This bracket hangs a stepper motor, with a wheel on its shaft, under the floor of a small robot. Datum: the shaft's axis at the motor's mounting face.

Motor: NEMA 17, 42.3 mm square, 40 mm long behind the face. Its pilot is 22 mm in diameter and 2 mm high, with four M3 threads, 4.5 mm deep, on a 31 mm square. Its leads leave the middle of one side, left or right, 34.6 mm behind the face.

Above is a flat wooden pad, 23 mm over the axis, 84 mm wide, from 2 mm in front of the face to 40 mm behind. It has M4 clearance holes 26 mm behind the face and 33 mm to each side. The wheel, 60 mm in diameter, begins 5 mm in front of the face.

The wheel's middle, 20.5 mm in front, takes 26 N upward, and 50 N for moments on uneven ground. Dry rooms. Four per robot, 80 a year.

Eighty a year is too few for a press tool, so I laser cut the blank from 2 mm S235 steel, fold it on the brake and zinc plate it.

The face folds back into two gussets, 46 mm apart inside, with the motor between them. Their tops fold outward into flanges that carry the M4 holes, so no metal lies over the motor. The flanges start 4 mm behind the face, clear of the front bends, so the folds don't meet. All bends have a 1.6 mm inside radius.

The wheel tips the bracket about the flanges' front edge. At 50 N each screw holds 50 x 24.5/22 / 2 = 28 N. At 9 mm from the gusset's middle this bends a 36 mm flange with about 10 MPa.

The gussets slope up to 12 mm above the axis at the rear, which frees the leads on either side. The pilot hole is 23.5 mm. In 2 mm sheet, M3 x 6 screws reach 4 mm into the motor without bottoming.

CAD program (FreeCAD, mm):

```python
"""Motor bracket."""

import FreeCAD as App
import Part
from FreeCAD import Vector

T = 3  # MDF
FLOOR_Z = 65  # underside
AXLE_Z = 30  # the wheel's radius
MOTOR_PITCH = 31
SHEET, BEND_R = 2, 1.6
SPACER, LAYERS = (42, 84), 4
BRACKET_Z = FLOOR_Z - LAYERS * T
BRACKET_W, BRACKET_LOW, PILOT_HOLE = 50, -21, 23.5
BRACKET_TOP = BRACKET_Z - AXLE_Z
BRACKET_END = SHEET - SPACER[0]
FOLD_AT = BRACKET_TOP - SHEET - BEND_R  # where each gusset turns outward into a flange
FLANGE_START, FLANGE_EDGE = -4, 41
GUSSET = ((-3, BRACKET_LOW), (-33, 12), (BRACKET_END, 12))  # lower edge: along the shaft, above it
BOLT_AT, BOLT_Y = 26, 33  # behind the motor's face; to each side
M3_HOLE = 3.4
M4_HOLE = 4.5
SIDES = (-1, 1)


def fold_edges(shape):
    """The top edges that run along Y."""
    top = shape.BoundBox.ZMax
    return [e for e in shape.Edges if e.BoundBox.ZMin > top - 0.01 and e.BoundBox.YLength > 1]


# face and gussets
inside = Part.makeBox(
    BRACKET_W - 2 * SHEET,
    2 * BRACKET_TOP,
    -BRACKET_END,
    Vector(SHEET - BRACKET_W / 2, -BRACKET_TOP, BRACKET_END),
)
inside = inside.makeFillet(BEND_R, fold_edges(inside))
profile = [(SHEET, FOLD_AT), (BRACKET_END, FOLD_AT), *GUSSET[::-1], (SHEET, BRACKET_LOW)]
points = [Vector(-BRACKET_W / 2, y, z) for z, y in profile]
bracket = Part.Face(Part.makePolygon(points + points[:1])).extrude(Vector(BRACKET_W, 0, 0))
bracket = bracket.makeFillet(BEND_R + SHEET, fold_edges(bracket)).cut(inside)

# flanges
inner, outer = BRACKET_W / 2 - SHEET, BRACKET_W / 2
bend_end = outer + BEND_R
bend_centre = Vector(bend_end, FOLD_AT, BRACKET_END)
up = Vector(0, 0, 1)
flange_end = Part.makePolygon([
    Vector(bend_end, BRACKET_TOP, BRACKET_END),
    Vector(FLANGE_EDGE, BRACKET_TOP, BRACKET_END),
    Vector(FLANGE_EDGE, BRACKET_TOP - SHEET, BRACKET_END),
    Vector(bend_end, BRACKET_TOP - SHEET, BRACKET_END),
])
gusset_end = Part.makePolygon([
    Vector(outer, FOLD_AT, BRACKET_END),
    Vector(outer, GUSSET[-1][1], BRACKET_END),
    Vector(inner, GUSSET[-1][1], BRACKET_END),
    Vector(inner, FOLD_AT, BRACKET_END),
])
outline = Part.Wire([
    *flange_end.Edges,
    Part.makeCircle(BEND_R, bend_centre, up, 90, 180),
    *gusset_end.Edges,
    Part.makeCircle(BEND_R + SHEET, bend_centre, up, 90, 180),
])
flange = Part.Face(outline).extrude(Vector(0, 0, FLANGE_START - BRACKET_END))
bracket = bracket.multiFuse([flange, flange.mirror(Vector(0, 0, 0), Vector(1, 0, 0))])

# NEMA 17 face
holes = [Part.makeCylinder(PILOT_HOLE / 2, SHEET)]
for i in SIDES:
    for j in SIDES:
        at = Vector(i * MOTOR_PITCH / 2, j * MOTOR_PITCH / 2, 0)
        holes.append(Part.makeCylinder(M3_HOLE / 2, SHEET, at))

for s in SIDES:
    at = Vector(s * BOLT_Y, BRACKET_TOP, -BOLT_AT)
    holes.append(Part.makeCylinder(M4_HOLE / 2, SHEET, at, Vector(0, -1, 0)))

result = bracket.cut(holes).removeSplitter()
Part.show(result)
```
